Near each end of our drone's gripper a plate stands across between two upright beams. Heights count from the top of the rim below, widths from the middle.

- Beams: inner faces at ±74, 2 mm thick. Each has a window 6.2 wide and 18.2 high, centred at height 22, and M3 holes at heights 6 and 38.
- Rim: 6 mm thick, with an opening out to ±58 under the plate. The plate should locate in it sideways.
- Three 3 mm ribs, centred at 0 and ±48, end in tabs 10 high, centred at height 3.
- Two latch hooks, at 50.5 to 54.5 each side, stop on the plate at height 13 with up to 60 N each. Above that, keep clear within ±56.
- A microswitch is held by M2 screws at ±4.75, height 0.7, adjustable by 1.5 mm up and down.

Four a year.

Everything meets this plate either in its own plane or square to it, so a flat piece with tabs and slots does the job. I rout it from 6 mm ABS, thick enough for M3 threads in its edges. Those are drilled and tapped in a jig.

The hooks give it a U shape: a waist that ends at height 13 as their stop, and ears 44 mm high at the beams. A hook meets the edge over 4 × 6 mm, so 60 N press with 2.5 MPa. Both hooks bend the waist with about 60 × 21.5 = 1,300 N mm, which is about 6 MPa at the rib slots.

A tab at each end enters its beam's window and takes the shear off the screws. A tongue reaches 5 mm down into the rim's opening, with 0.5 mm of play each side. Square slots have relieved corners for the cutter. The switch holes are upright slots with 1.5 mm of travel each way, and two long slots take out weight.

The part in build123d (millimetres):

```python
"""Outer cross plate."""

from build123d import *

M2_FREE = 2.4
RELIEF = 1.1  # corner relief for a 2 mm router bit
PLAY = 0.2
FRAME_Y, FRAME_T = 74, 2  # the beams' inner faces and thickness
RIM_Z, PLATE_T = 245, 6
BEAM_Z = RIM_Z + PLATE_T
CROSS_H = 44
CROSS_BOLTS = (6, 38)
CROSS_TAB = (22, 18)
EAR_Y = 56
CROSS_TAP, CROSS_DRILL = 7, 9
TONGUE_Y, TONGUE_H, STOP_H = 57.5, 5, 13
FIN_Y, FIN_T, FIN_TAB, FIN_TAB_Z = 46.5, 3, 10, (11, 3)  # the ribs; the second height is this plate's
SEAT_PLAY = 5  # the gripped load hangs this far below the rim; the switch tells when it is up against it
SWITCH_SLOT = 1.5
SWITCH_PITCH = 9.5  # between the mounting holes
SWITCH_SEATED = 8.7
TOP_Z = 236
STRUT_D = 4
UP = (Align.CENTER, Align.CENTER, Align.MIN)


def both_sides(points):
    return points + [(-x, y) for x, y in points[::-1]]


SWITCH_Z = TOP_Z + STRUT_D / 2 + SEAT_PLAY + SWITCH_SEATED


def outline(points, radius=0):
    """A polygon with rounded corners."""
    turning = sum(a[0] * b[1] - a[1] * b[0] for a, b in zip(points, points[1:] + points[:1]))
    with BuildSketch() as shape:
        Polygon(*(points if turning > 0 else points[::-1]), align=None)
        if radius:
            fillet(shape.vertices(), radius)
    return shape.sketch


def mortise(width, height):
    """A slot for a square tab, with its corners relieved."""
    with BuildSketch() as shape:
        Rectangle(width + PLAY, height + PLAY)
        with GridLocations(width + PLAY - 1.4 * RELIEF, height + PLAY - 1.4 * RELIEF, 2, 2):
            Circle(RELIEF)
    return shape.sketch


def holes(points, d):
    with Locations(*points):
        Circle(d / 2, mode=Mode.SUBTRACT)


def peg(start, way, d, length, mode=Mode.ADD):
    with Locations(Plane(start, z_dir=way)):
        Cylinder(d / 2, length, align=UP, mode=mode)


def bore(start, way, d, length):
    peg(start, way, d, length, Mode.SUBTRACT)


def cross_blank(waist, fin_z, tongue=False):
    """Two ears with tabs for the beams, and mortises for the three ribs."""
    with BuildSketch() as blank:
        add(outline(both_sides([(FRAME_Y, 0), (FRAME_Y, CROSS_H), (EAR_Y, CROSS_H), (EAR_Y, waist)])))
        for s in (-1, 1):
            with Locations((s * FRAME_Y, CROSS_TAB[0])):
                Rectangle(2 * FRAME_T, CROSS_TAB[1])
            holes([(s * FRAME_Y, CROSS_TAB[0] + z * (CROSS_TAB[1] / 2 + RELIEF)) for z in (-1, 1)], 2 * RELIEF)
        if tongue:
            add(outline(both_sides([(TONGUE_Y, 1), (TONGUE_Y, 2 - TONGUE_H), (TONGUE_Y - 2, -TONGUE_H)])))
            holes([(s * (TONGUE_Y + RELIEF), 0) for s in (-1, 1)], 2 * RELIEF)
        with Locations(*[(s * (FIN_Y + FIN_T / 2), fin_z) for s in (-1, 0, 1)]):
            add(mortise(FIN_T, FIN_TAB), mode=Mode.SUBTRACT)
    return blank.sketch


CROSS_EDGE_HOLES = [((s * FRAME_Y, z, PLATE_T / 2), (-s, 0, 0)) for s in (-1, 1) for z in CROSS_BOLTS]
SWITCH_HOLES = [(s * SWITCH_PITCH / 2, SWITCH_Z - BEAM_Z) for s in (-1, 1)]

with BuildPart() as plate:
    with BuildSketch():
        add(cross_blank(STOP_H, FIN_TAB_Z[1], tongue=True))
        with Locations((-26, 4), (26, 4)):
            SlotOverall(30, 8, mode=Mode.SUBTRACT)
        with Locations(*SWITCH_HOLES):
            SlotCenterToCenter(2 * SWITCH_SLOT, M2_FREE, rotation=90, mode=Mode.SUBTRACT)
    extrude(amount=PLATE_T)
    for at, way in CROSS_EDGE_HOLES:
        bore(at, way, 3, CROSS_TAP)
        bore(at, way, 2.5, CROSS_DRILL)

result = plate.part
```
